- Carries a racing drone's battery under its frame plate; packs are swapped by hand between heats, without tools.
- Datum: floor under the craft's centre; x left, y rearward, z up.
- Plate: underside at z = 14.5, 2 mm thick. Thread-forming screws 2.2 x 6.5 come from above at (±11.8, 1) and (±11.8, 19). Holes of 2.4 mm at (±11.8, -10) are free for locating.
- Pack: 17 wide, 12 high, 52 to 54 long. For balance a 53 mm pack lies from y = -21 to 32. It enters from the rear.
- A foam pad 10 x 5 x 4 mm goes between the pack's front end and the holder.
- The camera cover's back leans past y = -26.2 at z = 7.4; back it against frontal blows.
- Two power leads, 1.8 mm thick, drop behind the plate's tail (y = 25.5) near x = -18 and -15. Pulling the plug mustn't strain their solder joints.
- 25,000 a year.

Hand swaps call for a latch that springs thousands of times, so this is one PA6 moulding with the spring built in.

Two bands with 1.2 mm walls form a room 18 wide and 12.5 high, flared at the rear mouth. A spine 12 wide joins them. In front it turns up as a stop 5.4 high, 0.45 behind the camera cover. At the rear it becomes a tongue 1.5 thick and 21 long to its tooth.

The tooth is 2 high, square toward the pack and ramped toward the rear. Pressing it clear strains the root by 1.5 × 1.5 × 2 / 21² = 1%. The tongue has only 0.5 below it, so the craft must be lifted to change packs.

The screws go 4.5 into blind bosses, so no tip meets the pack. Two pegs locate the front.

A comb behind the tail holds the leads in 1.5 mm seats with 1.1 mm throats. The throats face forward, so a pull on the plug seats the leads deeper. Seats of 1.8, as wide as the leads, wouldn't pinch them, and a pull could still slide the leads down through the comb and reach their solder joints. So the seats are 0.3 narrower than the leads and pinch each by that much.

The model, in CadQuery:

```python
"""Battery holder. Two bands under a pair of rails. A spine joins the bands, turns up as the battery's stop and ends in a spring tongue that latches behind it."""

import math
import cadquery as cq

DRAFT = 1
SLIDE_DRAFT = 0.6
INSIDE_R = 0.4
BUTTON_HEAD = (3.7, 1.3, 1.3)  # of the screws under the camera's mount, whose heads touch the floor: across, high, key
POST_L = 12
FIXING_X, FIXING_YS, PEG_Y = 11.8, (1, 19), -10  # the battery holder's screws and pegs
WING_T = 1.2
BATTERY_W = 17
BATTERY_FRONT = -21
BATTERY_L = 53
HOLDER_WALL, HOLDER_FLOOR, HOLDER_PLAY = 1.2, 2, 0.5
HOLDER_BANDS = ((-14, -4), (7, 23))
RAIL_W, SKIRT_H, SPINE_W, MOUTH_L, MOUTH_FLARE = 4.5, 4, 12, 3, 0.6
BOSS_D, BOSS_H, BOSS_HOLE, BOSS_DEPTH, PEG_D, PEG_H = 4.6, 6.5, 1.8, 5.3, 2.2, 1.6
STOP_H, STOP_T = 5.4, 2  # it also backs the camera's cover
PAD_T = 4
PAD_SQUEEZE = 1.2
TONGUE_ROOT, TONGUE_T, TONGUE_SLOT = 11, 1.5, 1
LATCH_H, LATCH_CREST, LATCH_RAMP, LATCH_TAB = 2, 0.8, 30, 2.5  # square toward the pack; a finger on the tab frees it
COMB_XS, COMB_Y, COMB_W, COMB_T, COMB_THROAT, COMB_PINCH = (-18.5, -15), 31, 4, 2, 1.1, 0.3  # its seats are narrower than the red and the black power lead by the pinch
STOP_Y = BATTERY_FRONT - PAD_T + PAD_SQUEEZE
LATCH_Y = BATTERY_FRONT + BATTERY_L
POWER_D = 1.8
WING_Z = BUTTON_HEAD[1]
POST_Z = WING_Z + WING_T
PLATE_Z = POST_Z + POST_L
FIXINGS = [(side * FIXING_X, y) for y in FIXING_YS for side in (-1, 1)]
PEGS = [(-FIXING_X, PEG_Y), (FIXING_X, PEG_Y)]


def holder_trough(grow=0, floor=HOLDER_FLOOR):
    """The battery's room, drawn along y and opening upward with draft; grow adds the wall."""
    half = BATTERY_W / 2 + HOLDER_PLAY + grow
    flare = (PLATE_Z - floor) * math.tan(math.radians(DRAFT))
    return (
        cq.Sketch()
        .polygon([(-half, floor), (half, floor), (half + flare, PLATE_Z), (-half - flare, PLATE_Z), (-half, floor)])
        .vertices("<Y")
        .fillet(0.6 + grow)
        .reset()
    )


def holder_room():
    """The trough with its flared mouth."""
    mouth = HOLDER_BANDS[1][1]
    flared = cq.Workplane("XZ", origin=(0, mouth, 0))
    straight = cq.Workplane("XZ", origin=(0, mouth - MOUTH_L, 0))
    room = flared.placeSketch(
        holder_trough(MOUTH_FLARE), holder_trough().moved(cq.Location((0, 0, MOUTH_L)))
    ).loft()
    return room.union(straight.placeSketch(holder_trough()).extrude(BATTERY_L)).union(
        cq.Workplane("XZ", origin=(0, mouth + BATTERY_L, 0)).placeSketch(holder_trough(MOUTH_FLARE)).extrude(BATTERY_L)
    )


front, rear = HOLDER_BANDS[0][0], HOLDER_BANDS[1][1]
rail_x = BATTERY_W / 2 + HOLDER_PLAY + RAIL_W
under, crest = HOLDER_FLOOR - TONGUE_T, HOLDER_FLOOR + LATCH_H
neck = TONGUE_ROOT - under
plate = cq.Workplane("XY", origin=(0, 0, PLATE_Z))

# skirts stiffen the rails
holder = cq.Workplane("XY", origin=(0, (front + rear) / 2, PLATE_Z - SKIRT_H)).box(
    2 * rail_x, rear - front, SKIRT_H, centered=(True, True, False)
)
for start, end in HOLDER_BANDS:
    holder = holder.union(
        cq.Workplane("XY", origin=(0, (start + end) / 2, 0)).rect(2 * rail_x, end - start).extrude(PLATE_Z, taper=-DRAFT)
    )
holder = holder.intersect(
    cq.Workplane("XZ", origin=(0, 2 * rear, 0)).placeSketch(holder_trough(HOLDER_WALL, 0)).extrude(4 * rear)
)
holder = holder.union(
    cq.Workplane("XY", origin=(0, (front + rear) / 2, PLATE_Z - HOLDER_WALL))
    .rect(2 * rail_x, rear - front + 2 * HOLDER_WALL)
    .extrude(HOLDER_WALL)
    .edges("|Z")
    .fillet(1)
)

# screw bosses
holder = holder.union(
    plate.pushPoints([(0, y) for y in FIXING_YS]).slot2D(2 * FIXING_X + BOSS_D, BOSS_D).extrude(-BOSS_H, taper=DRAFT)
)

# its throats face the plate, so that a pull on the plug seats the leads
tip, near, far = COMB_XS[0] - COMB_W / 2 - 0.5, COMB_Y - COMB_W / 2 + 0.4, COMB_Y + COMB_W / 2 + 0.4
comb = (
    cq.Sketch()
    .polygon([
        (0, FIXING_YS[1]), (0, far), (tip, far), (tip, near),
        (-rail_x + 0.5, near), (-rail_x + 0.5, FIXING_YS[1]), (0, FIXING_YS[1]),
    ])
    .vertices("<X")
    .fillet(1)
    .reset()
    .push([(x, COMB_Y) for x in COMB_XS])
    .circle((POWER_D - COMB_PINCH) / 2, mode="s")
    .reset()
    .push([(x, COMB_Y - COMB_W / 2) for x in COMB_XS])
    .rect(COMB_THROAT, COMB_W, mode="s")
    .reset()
    .vertices(
        cq.selectors.BoxSelector(
            (COMB_XS[0] - COMB_THROAT, near - 0.1, -1), (COMB_XS[1] + COMB_THROAT, near + 0.1, 1)
        )
    )
    .fillet(INSIDE_R)
    .reset()
)
holder = holder.union(plate.placeSketch(comb).extrude(-COMB_T))
holder = holder.cut(holder_room())

holder = holder.union(
    cq.Workplane("XY", origin=(0, STOP_Y - STOP_T, 0)).box(
        SPINE_W, neck - STOP_Y + STOP_T, HOLDER_FLOOR, centered=(True, False, False)
    )
)
holder = holder.cut(
    cq.Workplane("XY", origin=(0, neck, 0)).box(
        SPINE_W + 2 * TONGUE_SLOT, rear, HOLDER_FLOOR, centered=(True, False, False)
    )
)

foot = LATCH_Y + LATCH_CREST + LATCH_H / math.tan(math.radians(LATCH_RAMP))
tongue = (
    cq.Sketch()
    .polygon([
        (neck, 0), (TONGUE_ROOT, under), (foot + LATCH_TAB, under), (foot + LATCH_TAB, HOLDER_FLOOR), (foot, HOLDER_FLOOR),
        (LATCH_Y + LATCH_CREST, crest), (LATCH_Y, crest), (LATCH_Y, HOLDER_FLOOR), (neck, HOLDER_FLOOR), (neck, 0),
    ])
    .vertices(cq.selectors.NearestToPointSelector((TONGUE_ROOT, under, 0)))
    .fillet(1)
    .reset()
)
holder = holder.union(cq.Workplane("YZ", origin=(-SPINE_W / 2, 0, 0)).placeSketch(tongue).extrude(SPINE_W))

holder = holder.union(
    cq.Workplane("XY", origin=(0, STOP_Y - STOP_T / 2, HOLDER_FLOOR))
    .rect(SPINE_W, STOP_T)
    .extrude(STOP_H, taper=SLIDE_DRAFT)
)
holder = (
    holder.edges("|X")
    .edges(cq.selectors.NearestToPointSelector((0, STOP_Y, HOLDER_FLOOR)))
    .fillet(INSIDE_R)
)

holder = holder.cut(plate.pushPoints(FIXINGS).circle(BOSS_HOLE / 2).extrude(-BOSS_DEPTH))
holder = holder.union(plate.pushPoints(PEGS).circle(PEG_D / 2).extrude(PEG_H))
holder = holder.faces(">Z").edges().chamfer(0.3)

result = holder
```
